Two free-swinging blades are carried on a drone motor by this hub, which must also stop them after about 90° of folding either way. From the motor's flat top, a 10 mm pilot stands 5 mm high with four M4 threads at (±11, ±11) below it; each blade has an eye 32 mm wide and 11 thick, between 1 mm washers and under a 1.5 mm spring, on an 11.97 mm steel bush 35 mm from the axis, and a top plate takes the bush's upper 2 mm and is held by the same M4 screws and by an M6 bolt through each bush. At 4,400 rpm a blade pulls 4.2 kN; the hub works outdoors in chemical drift, and 1,200 a year are needed.

The blade's pull sets the material. Its line lies a little nearer the hub than the plate, so the hub takes about 2.3 kN. On a seat 12 mm across and 2 deep that is 95 MPa.

The weakest section is the floor in the middle: 5.5 mm thick and 22 mm wide beside the pilot hole. Tension gives 19 MPa there, and the 6 mm offset from the seat adds about 130 in bending if the motor lends no support. That repeats with every start, so I choose 7075-T6 over 6061.

The pads under the blades are 10 mm thick, which leaves 8 mm of M6 thread below the bush. Pads and plate are 14.5 mm apart: eye, washers and spring.

A cross of 13 mm slots leaves four posts between them. They carry the plate, take the M4 screws, clear the blade eyes by 0.3 mm and stop the folded blades. Pilot, seats and posts are milled in one set-up, which keeps both pivots at the same radius.

The model, in OpenSCAD:

```openscad
// Propeller hub. It stands on the motor's flat top, which is z = 75; the rotor's axis is z.

$fn = 96;
eps = 0.01;

CLEAR_M4 = 4.5;
MILL_R = 5.5;
BELL_Z1 = 75;
SHAFT_PILOT = 10;
HUB_SCREWS = [for (x = [-11, 11], y = [-11, 11]) [x, y]];  // M4 on a 31 mm circle
PIVOT_R = 35;
HUB_W = 32;
HUB_PAD = 85;
HUB_TOP = 99.5;
HUB_SLOT_W = 13;  // a cross between the four posts
HUB_SLOT_L = 44;
HUB_SLOT_Z = 80.5;
BUSH_D = 12;
BUSH_SPIGOT = 2;
EYE_R = 16;

PIVOTS = [[PIVOT_R, 0], [-PIVOT_R, 0]];

reach = PIVOT_R + EYE_R;
stop = PIVOT_R - EYE_R - 0.3;

module rounded(width, height, r) {
    offset(r = r)
        square([width - 2 * r, height - 2 * r], center = true);
}

// Cutters from z0 to z1, open at both ends unless the floor is blind.
module holes(d, z0, z1, at = [[0, 0]], blind = false) {
    bottom = blind ? z0 : z0 - eps;
    for (p = at)
        translate([p[0], p[1], bottom])
            cylinder(d = d, h = z1 + eps - bottom);
}

difference() {
    union() {
        translate([0, 0, BELL_Z1])
            linear_extrude(HUB_PAD - BELL_Z1)
                rounded(2 * reach, HUB_W, EYE_R - 0.1);
        translate([-stop, -HUB_W / 2, HUB_PAD - eps])
            cube([2 * stop, HUB_W, HUB_TOP - HUB_PAD + eps]);
    }

    // leave four posts, which stop the folding blades
    for (size = [[HUB_SLOT_L, HUB_SLOT_W], [HUB_SLOT_W, HUB_SLOT_L]])
        translate([0, 0, HUB_SLOT_Z])
            linear_extrude(HUB_TOP - HUB_SLOT_Z + eps)
                rounded(size[0], size[1], MILL_R);

    holes(SHAFT_PILOT, BELL_Z1, HUB_TOP);
    holes(CLEAR_M4, BELL_Z1, HUB_TOP, HUB_SCREWS);
    holes(6, BELL_Z1, HUB_PAD, PIVOTS);
    holes(BUSH_D, HUB_PAD - BUSH_SPIGOT, HUB_PAD, PIVOTS, blind = true);
}
```
